Four ring magnets have to be carried on a motor shaft, and this part is what goes between them. The shaft's seat is 20.04 mm across, with a shoulder at its front end; your part is slid on from the rear and has to stay for good. The magnets are sintered neodymium, brittle, 34 mm inside, 40.6 mm outside and 18 mm long each. They sit end to end, bonded, and need a stop at the front.

The core also carries the magnets' flux. It passes up to 5.7 N m to the shaft at up to 4,380 rpm. From assembly to full heat it warms by about 80 K, and the rings hardly grow with it, so it mustn't burst them. The stator's bore is 42 mm. 5,000 a year.

The core must conduct flux and run true, so it is turned from C45, with bore and magnet seat cut in one chucking. The bore is 20 mm, which gives a 0.04 mm shrink fit on the shaft, with a chamfer at the front end.

Heat decides the seat. Over 80 K the steel grows by about 0.03 mm on the diameter and the rings don't. A close fit would split them. I make the seat 33.6 mm, which leaves 0.2 mm all round for an elastic adhesive; the growth then squeezes that layer by about 8 %.

Fifteen grooves, 1.5 mm wide and 0.5 mm deep, stay empty and give the adhesive room to yield. The lands between them still offer some 5,000 mm², so 5.7 N m shears the bond by less than 0.1 MPa.

A collar of 39 x 1 mm stops the first ring and stays below the magnets' surface.

The model, in FreeCAD:

```python
"""Rotor core."""

import FreeCAD as App
import Part
from FreeCAD import Vector

LEAD_IN = 0.5
MAGNETS, MAGNET_L, MAGNET_BORE = 4, 18, 34
CORE_BORE, CORE_COLLAR_D, CORE_COLLAR_L = 20, 39, 1
BOND_T = 0.2  # elastic adhesive with spacer beads, on the lands only: 80 K of warming put 40 MPa on the rings, half of what they bear
BOND_GROOVE_W, BOND_GROOVE_DEEP, BOND_PITCH = 1.5, 0.5, 4.5  # the grooves stay empty, and give the adhesive room to yield
CORE_D = MAGNET_BORE - 2 * BOND_T
CORE_L = CORE_COLLAR_L + MAGNETS * MAGNET_L
BOND_GROOVES = [CORE_COLLAR_L + (k + 1) * BOND_PITCH - BOND_GROOVE_W / 2 for k in range(round(MAGNETS * MAGNET_L / BOND_PITCH) - 1)]  # where each begins


def core_section():
    seat = CORE_D / 2
    floor = seat - BOND_GROOVE_DEEP
    points = [(CORE_COLLAR_D / 2, 0), (CORE_COLLAR_D / 2, CORE_COLLAR_L), (seat, CORE_COLLAR_L)]
    for z in BOND_GROOVES:
        points += [(seat, z), (floor, z), (floor, z + BOND_GROOVE_W), (seat, z + BOND_GROOVE_W)]
    return points + [(seat, CORE_L - LEAD_IN), (seat - LEAD_IN, CORE_L)]


bore = CORE_BORE / 2
profile = [(bore + LEAD_IN, 0), *core_section(), (bore, CORE_L), (bore, LEAD_IN)]
wire = Part.makePolygon([Vector(x, 0, z) for x, z in profile + profile[:1]])
core = Part.Face(wire).revolve(Vector(0, 0, 0), Vector(0, 0, 1), 360)

result = core
Part.show(result)
```
